The waist of a robot has to turn half a turn each way, and then meet metal. A fixed block can't do that, so we want a loose lever that the turning frame tips over. Heights are from its pivot, a fixed 25 mm pin.

The lever stands in a 27 mm wide pocket whose rim is at 73 mm. It may lean 23° either way, and the pocket's ends will be cut to fit its flanks. A lug on the frame, 82 mm wide with its underside at 153 mm and its lower corners rounded to 8 mm, strikes it at a radius of 306 mm. A turning flange passes 17.6 mm inboard of the lever's mid-plane. The waist drive can push with 12 kN m. There is dust and some water. 400 a year.

Leaning 23°, the lever must still catch the lug. With its tip centre 175 mm from the pin and a 12 mm tip radius, it reaches 173 mm high, 20 above the lug's underside. The tip swings 68 mm to each side, 136 in all. The lug's rounded corner meets the sloping flank just below the tip, and the lug's side then stands 52.5 mm beyond the pin. Both ways that makes 105 mm, of which the lug uses up 82, so the waist gains 23 mm over a full turn, or 2° at each end.

The push is 12 kN m / 0.306 m = 39 kN. The flank leans 33° where the lug meets it, so it takes 39 / cos 33° = 47 kN square to itself. A belly of 32 mm radius, 60 mm up, rests against the pocket's end. The lug presses 100 mm further up the flank, so the pin, 60 mm below the belly, holds the foot with about 47 × 100 / 60 = 78 kN, or 80 MPa in double shear. Above the belly the lever tapers. The worst section, about 58 mm wide and 25 thick, carries some 275 MPa, which S355 bears and S235 would not.

The 25 mm plate leaves 5 mm to the flange. The 25.5 mm hole lets the lever fall over freely. The laser cuts the whole outline.

The model, in FreeCAD:

```python
"""Stop lever, drawn lying flat: the pin's axis is z, and heights run from it along y."""

import math
import FreeCAD as App
import Part
from FreeCAD import Vector

TOGGLE_T = 25
TOGGLE_PIN = (25, 70)
TOGGLE_FOOT = 25
TOGGLE_BELLY = (60, 32)
TOGGLE_TIP = (175, 12)


def band(*discs):
    """The face inside a band laid anticlockwise round discs (x, y, r)."""
    angles = []
    for (x0, y0, r0), (x1, y1, r1) in zip(discs, discs[1:] + discs[:1]):
        angles.append(math.atan2(y1 - y0, x1 - x0) - math.acos((r0 - r1) / math.hypot(x1 - x0, y1 - y0)))
    arcs = []
    for (x, y, r), start, end in zip(discs, angles[-1:] + angles[:-1], angles):
        sweep = (end - start) % (2 * math.pi)
        arcs.append([Vector(x + r * math.cos(a), y + r * math.sin(a), 0)
                     for a in (start, start + sweep / 2, end)])
    edges = []
    for arc, following in zip(arcs, arcs[1:] + arcs[:1]):
        edges += [Part.Arc(*arc).toShape(), Part.LineSegment(arc[2], following[0]).toShape()]
    return Part.Face(Part.Wire(edges))


def make_stop_lever():
    profile = band((0, 0, TOGGLE_FOOT), (0, *TOGGLE_BELLY), (0, *TOGGLE_TIP), (0, *TOGGLE_BELLY))
    lever = profile.extrude(Vector(0, 0, TOGGLE_T))
    return lever.cut(Part.makeCylinder((TOGGLE_PIN[0] + 0.5) / 2, TOGGLE_T))


result = make_stop_lever()
Part.show(result)
```
